Design the compound gear that drives a small servo's output wheel. Datum: its underside, z up, mm.

It turns on a fixed 1.5 steel pin. Below, it rests on a ring 3.0 across at z 0. Above, a lid boss 4 across ends at z 7.7 and limits its lift to 0.2.

It takes drive from a 10-tooth pinion: module 0.4, shift +0.35, 9.6 away, z 4.9 to 9.0. It drives a 27-tooth wheel: module 0.6, shift -0.35, 11.4 away, z -0.6 to 4.9. Both are 20°. In a jam the teeth carry 40 N and 83 N.

The lid leaves a radius of 8.0, up to z 9.8. The gear is dropped in last, from above, with both neighbours in place. Greased, indoors, 138 rpm at most. Yearly need: 200,000.

The centres call for 38 teeth on the driven wheel and 11 on the pinion. The pinion points down, towards the output wheel, and the 38-tooth wheel starts at z 5.4, 0.5 mm above that neighbour.

I mould both rows in one piece of acetal. On the 3.6 mm wheel 40 N gives 40 / (3.6 x 0.4) = 28 MPa, and form and notch bring it to an estimated 76 MPa against about 90, to be tested.

The lid's boss ends below the top of the wheel, so the wheel has a dish 11 mm across and 1.5 deep. It leaves a 1.5 mm rim under the teeth, and its floor at z 7.5 gives the 0.2 mm of lift. The bore is 1.54 mm and 7.5 long, which keeps the gear upright between two loads at different heights. The pinion's lower tips are chamfered by 0.3 mm to find the mesh.

CAD program (build123d, mm):

```python
"""Third gear. Third wheel with its pinion downward; the lid's boss reaches into its dish"""

from collections import namedtuple
from math import acos, cos, pi, radians, sin, tan
from build123d import *

EDGE_R = 0.6
LEAD_IN = 0.3
Mesh = namedtuple("Mesh", "module pinion wheel face shift addendum thinning")
MESH_3 = Mesh(0.4, 10, 38, 3.6, 0.35, 0.9, (0.05, 0))
MESH_4 = Mesh(0.6, 11, 27, 4.9, 0.35, 0.9, (0.06, 0))
PRESSURE_ANGLE, TIP_CLEARANCE = 20, 0.25


def pinion_tip_r(mesh):
    return mesh.module * (mesh.pinion / 2 + mesh.addendum + mesh.shift)


FACE_GAP = 0.5
PIN_D = 1.5
PIN_RUN = 0.04
BORE_D = PIN_D + PIN_RUN
GEAR_3_H = MESH_4.face + MESH_3.face + FACE_GAP
DISH_D, DISH_DEPTH = 11, 1.5
ON_BASE = (Align.CENTER, Align.CENTER, Align.MIN)


def level(z):
    return Plane.XY.offset(z)


def turned(points, x=0):
    """A half section (radius, height) about an upright axis at x."""
    with BuildSketch(Plane.XZ) as section:
        with Locations((x, 0)):
            Polygon(*points, align=None)
    return section.sketch


def circles_at(builder, z):
    return builder.edges().filter_by(GeomType.CIRCLE).filter_by_position(Axis.Z, z - 0.001, z + 0.001)


def toothed(mesh, teeth, shift, thinning, phase, z):
    """An involute spur gear's outline; one arc, tangent to both flanks, rounds each root."""
    angle, pitch_r, step = radians(PRESSURE_ANGLE), mesh.module * teeth / 2, 2 * pi / teeth
    base_r, tip_r = pitch_r * cos(angle), pitch_r + mesh.module * (mesh.addendum + shift)
    root_r = pitch_r - mesh.module * (mesh.addendum + TIP_CLEARANCE - shift)

    def roll(r):
        return acos(min(base_r / r, 1))

    def half(r):
        return (pi / 2 + 2 * shift * tan(angle) - thinning / mesh.module) / teeth + tan(angle) - angle - tan(roll(r)) + roll(r)

    def root_below(r):
        gap = step / 2 - half(r)
        return r * (cos(gap) - sin(gap) * tan(pi / 4 - (roll(r) + gap) / 2))

    def at(r, turn):
        return r * cos(turn), r * sin(turn)

    form_r = min((root_r + mesh.module * k / 200 for k in range(200)), key=lambda r: abs(root_below(r) - root_r))
    radii = [form_r + (tip_r - form_r) * (k / 5) ** 1.5 for k in range(6)]
    with BuildSketch(level(z)) as outline:
        with BuildLine():
            for k in range(teeth):
                mid = (k + phase) * step
                Spline([at(r, mid - half(r)) for r in radii])
                ThreePointArc(at(tip_r, mid - half(tip_r)), at(tip_r, mid), at(tip_r, mid + half(tip_r)))
                Spline([at(r, mid + half(r)) for r in radii[::-1]])
                ThreePointArc(at(form_r, mid + half(form_r)), at(root_r, mid + step / 2), at(form_r, mid + step - half(form_r)))
        make_face()
    return outline.sketch


def pinion_section(mesh, z=0):
    return toothed(mesh, mesh.pinion, mesh.shift, mesh.thinning[0], 0, z)


def wheel_section(mesh, z=0):
    return toothed(mesh, mesh.wheel, -mesh.shift, mesh.thinning[1], 0 if mesh.pinion % 2 else 0.5, z)


def tip_chamfer(tip_r, end, inward):
    """The half section of what is cut from the tips of teeth or ribs at one end, so that they slide into place."""
    return turned([(tip_r - LEAD_IN, end), (tip_r + LEAD_IN, end), (tip_r + LEAD_IN, end + 2 * LEAD_IN * inward)])


def pin_bore(foot, top):
    """The half section of a gear's running bore, with a lead-in at the end that meets the pin."""
    r = BORE_D / 2
    return turned([(0, foot), (r + LEAD_IN, foot), (r, foot + LEAD_IN), (r, top), (0, top)])


wheel, floor = GEAR_3_H - MESH_3.face, GEAR_3_H - DISH_DEPTH
with BuildPart() as gear:
    extrude(pinion_section(MESH_4), wheel)
    revolve(tip_chamfer(pinion_tip_r(MESH_4), 0, 1), Axis.Z, mode=Mode.SUBTRACT)
    extrude(wheel_section(MESH_3, wheel), MESH_3.face)
    with Locations((0, 0, floor)):
        Cylinder(DISH_D / 2, DISH_DEPTH, align=ON_BASE, mode=Mode.SUBTRACT)
    fillet(circles_at(gear, floor), EDGE_R)
    revolve(pin_bore(0, floor), Axis.Z, mode=Mode.SUBTRACT)

result = gear.part
```
